A motor inside a welding robot's elbow goes in and out through an opening in the elbow's flat, sloping back, and this part covers that opening. From the opening's centre, the way in is 72 mm across and 78 mm along the slope. M4 threads lie at ±42 mm across and ±25 mm along it. The flat reaches 50 mm to either side and 55 mm up and down before it meets an edge or a bracket. Spatter and knocks from the torch's conduit reach this face. The elbow swings at the end of a 600 mm arm, so weight counts. The cover comes off for service with a hand tool, and 400 are needed a year.

This cover is a flat lid on a flat face, so it is laser cut from sheet and painted. Since it rides on the arm, I choose aluminium 5052-H32: at 3 mm it weighs 98 × 86 × 3 mm × 2.7 g/cm³ = 68 g, while even 2 mm of steel would weigh about 130 g.

Three millimetres lets it span the 72 by 78 mm hole and take a knock without a stiffening fold. The plate is 98 mm across and 86 along the slope. It laps the opening by 13 mm where the screws are and by about 4 mm at top and bottom, and stays within the flat.

Four 4.5 mm holes match the threads, and 6 mm corners leave no point to catch a conduit. The rim as drawn is still square and sharp from the laser, so its outer edge must be broken by 0.5 mm all round before painting. It has no gasket, so it stops spatter but not fine dust.

The model, in FreeCAD:

```python
"""Elbow hatch."""

import FreeCAD as App
import Part
from FreeCAD import Vector

CLEARANCE = {3: 3.4, 4: 4.5, 5: 5.5, 6: 6.6, 8: 9, 10: 11, 12: 13.5}

HATCH_TAPS = [(down, y) for down in (30, 80) for y in (-42, 42)]
HATCH_T, HATCH_SIZE, HATCH_MID = 3, (98, 86), 55

w, h = HATCH_SIZE
thickness = HATCH_T
holes = [(y, down - HATCH_MID) for down, y in HATCH_TAPS]
d = CLEARANCE[4]

part = Part.makeBox(w, h, thickness, Vector(-w / 2, -h / 2, 0))
corners = [e for e in part.Edges if e.BoundBox.ZLength > thickness / 2]
part = part.makeFillet(6, corners)
part = part.cut([Part.makeCylinder(d / 2, thickness, Vector(x, y, 0)) for x, y in holes])

result = part
Part.show(result)
```
